This is the fixed foot of an outdoor pan-tilt head. Measure down from the turning casing's underside, on the pan axis.

The casing dips to 2.5 within 82 mm radius. A 122 mm collar with screw heads turns down to 7.1, and an 88 mm barrel to 39. The fixed shaft's head, 78 mm across, ends at 50, with six M5 threads on a 67 mm circle. Below it hangs a slip ring: flange 44.5 mm, three M3 screws on a 35 mm circle, 22 mm body reaching 33 below the flange face. Its 12 mm rotor stands 9 above that face and turns with the casing, and the rotor's leads go up inside the shaft.

The tripod plate lies at 112, radius 95, front cut flat at 71, four M8 threads on 126 × 92. At the rear goes an 86 × 42 connector plate, M3 screws on 75 × 26, whose sockets need a 64 × 29 window.

Loads are 80 N m of pan torque and 35 N m overturning. Rain gets in round the barrel and must get out. 80 a year.

It has to be a column with a floor partway down, open at both ends. At 80 a year that suits sand casting in A356: cast walls of 5 to 6.5 mm, 1 degree of draft, a core for the lower room, and milling where something seats or must clear.

The column is round, 164 mm across, cut by two flats 102 apart at the top. The flats stay just outside the 88 mm barrel and leave room for the M8 heads on the foot. The rear flat also takes the connector plate in a milled seat.

The web is recessed 2 mm to centre the shaft's head. Its underside is faced, leaving 6.5 mm under the head. At 80 N m each of the six screws sees 80 / (6 × 0.0335) = 400 N.

The top stops at 4, so 1.5 mm stays clear under the casing. A 128 mm counterbore down to 9 clears the collar's screws. Two 6 mm drains at web level let the rain out.

CAD program (CadQuery, mm):

```python
"""Pedestal."""

import math
import cadquery as cq

CLEAR = {2: 2.4, 3: 3.4, 4: 4.5, 5: 5.5, 6: 6.6, 8: 9}
PLAY = 0.06
DRAFT = math.tan(math.radians(1))
FLANGE_R = 95
FLANGE_FLAT = 71
FLANGE_T = 13
BASE_BOLTS = [(x, y) for x in (-63, 63) for y in (-46, 46)]
PED_TOP, PED_FOOT, PED_R, PED_FLAT, PED_WALL, PED_BLEND = -4, -112, 82, 51, 5, 12
HOLLOW_GROW = -PED_WALL - 1
PED_NOTCH = (128, -9)  # room for the pan collar and its screws
PED_WEB, PED_SEAT, PED_BORE = (-48, -58), (82, 1.5), 23
DRAIN_D, DRAIN_Z, DRAIN_DEEP, DRAIN_ANGLES = 6, -46.5, 12, (75, 105)  # let the rain out from under the pan seal
SLIP_SCREW_R = 17.5
PANEL_X, PANEL_Z, PANEL, PANEL_WINDOW = 50.5, -76, (86, 42), (64, 29)  # connector plate on the rear flat
PANEL_SCREWS = [(y, z) for y in (-37.5, 37.5) for z in (-13, 13)]
HEAD_D = 78
HEAD_SCREW_R = 33.5
HEAD_PILOT = 2


def polar(r, angle):
    return r * math.cos(math.radians(angle)), r * math.sin(math.radians(angle))


def circle_of(r, count, start=0):
    return [polar(r, start + 360 * k / count) for k in range(count)]


def taper(z):
    return (PED_TOP - z) * DRAFT


def loft(*sections):
    return cq.Workplane("XY").placeSketch(*sections).loft(ruled=True)


def drill(level, spots, d, depth):
    return cq.Workplane("XY", origin=(0, 0, level)).pushPoints(spots).circle(d / 2).extrude(-depth)


def flange_section(z, grow=0.0):
    r, x = FLANGE_R + grow, FLANGE_FLAT + grow
    y = math.sqrt(r**2 - x**2)
    return (
        cq.Sketch()
        .segment((-x, y), (-x, -y))
        .arc((-x, -y), (r, 0), (-x, y))
        .assemble()
        .vertices()
        .fillet(4 + grow)
        .moved(cq.Location(cq.Vector(0, 0, z)))
    )


def column_section(z, grow, corner):
    """The pedestal's section: a round between two flats."""
    r, x = PED_R + grow, PED_FLAT + grow
    y = math.sqrt(r**2 - x**2)
    return (
        cq.Sketch()
        .segment((x, -y), (x, y))
        .arc((x, y), (0, r), (-x, y))
        .segment((-x, y), (-x, -y))
        .arc((-x, -y), (0, -r), (x, -y))
        .assemble()
        .vertices()
        .fillet(corner)
        .moved(cq.Location(cq.Vector(0, 0, z)))
    )


def pedestal_hollow(stock=0.0):
    """The room under the web, which a core leaves."""
    hollow = loft(*[column_section(z, HOLLOW_GROW + taper(z), 6 + taper(z)) for z in (PED_FOOT - stock, PED_WEB[1])])
    return hollow.faces(">Z").edges().fillet(3)


def pedestal_blank(stock=0.0):
    """The pedestal as it is cast, with stock on its ends."""
    top, foot, shoulder = PED_TOP + stock, PED_FOOT - stock, PED_FOOT + FLANGE_T
    base = loft(*[flange_section(z, (PED_FOOT - z) * DRAFT * 1.5) for z in (foot, shoulder)])
    column = loft(*[column_section(z, taper(z), PED_BLEND + taper(z)) for z in (shoulder, top)])
    pocket = loft(*[column_section(z, -PED_WALL - taper(z), 8 - taper(z)) for z in (PED_WEB[0], top)])
    blank = base.union(column).cut(pocket)
    flange, web = blank.faces("|Z").sort(lambda f: f.Center().z).vals()[1:-1]
    blank = blank.newObject([*flange.innerWires()[0].Edges(), *web.Edges()]).fillet(3)
    return blank.cut(pedestal_hollow(stock))


def panel_prism(size, radius, start, end):
    return (
        cq.Workplane("YZ", origin=(start, 0, PANEL_Z))
        .rect(*size)
        .extrude(end - start)
        .edges("|X")
        .fillet(radius)
    )


panel_screws = cq.Workplane("YZ", origin=(PANEL_X, 0, PANEL_Z)).pushPoints(PANEL_SCREWS).circle(3 / 2).extrude(-9)

drain_end = PED_R + 1 - DRAIN_DEEP
drain = (
    cq.Workplane("XZ", origin=(0, 0, DRAIN_Z))
    .polyline([(PED_R + 1, 0), (PED_R + 1, DRAIN_D / 2), (drain_end, DRAIN_D / 2), (drain_end - 0.3 * DRAIN_D, 0)])
    .close()
    .revolve(360, (0, 0, 0), (1, 0, 0))
)

pedestal = (
    pedestal_blank()
    .cut(drill(PED_TOP, [(0, 0)], PED_NOTCH[0], PED_TOP - PED_NOTCH[1]))
    .cut(drill(PED_WEB[0], [(0, 0)], HEAD_D + PLAY, HEAD_PILOT))
    .cut(drill(PED_WEB[0], [(0, 0)], PED_BORE, 20))
    .cut(drill(PED_WEB[1] + PED_SEAT[1], [(0, 0)], *PED_SEAT))
    .cut(drill(PED_WEB[0], circle_of(HEAD_SCREW_R, 6), CLEAR[5], 20))
    .cut(drill(PED_WEB[0], circle_of(SLIP_SCREW_R, 3, 90), 3, 20))
    .cut(drill(PED_FOOT + FLANGE_T, BASE_BOLTS, CLEAR[8], FLANGE_T))
    .cut(panel_prism((PANEL[0] + 2, PANEL[1] + 2), 7, PANEL_X, PANEL_X + 4))
    .cut(panel_prism(PANEL_WINDOW, 7, PED_FLAT - 10, PANEL_X))
    .cut(panel_screws)
)
for angle in DRAIN_ANGLES:
    pedestal = pedestal.cut(drain.rotate((0, 0, 0), (0, 0, 1), angle))

result = pedestal
```
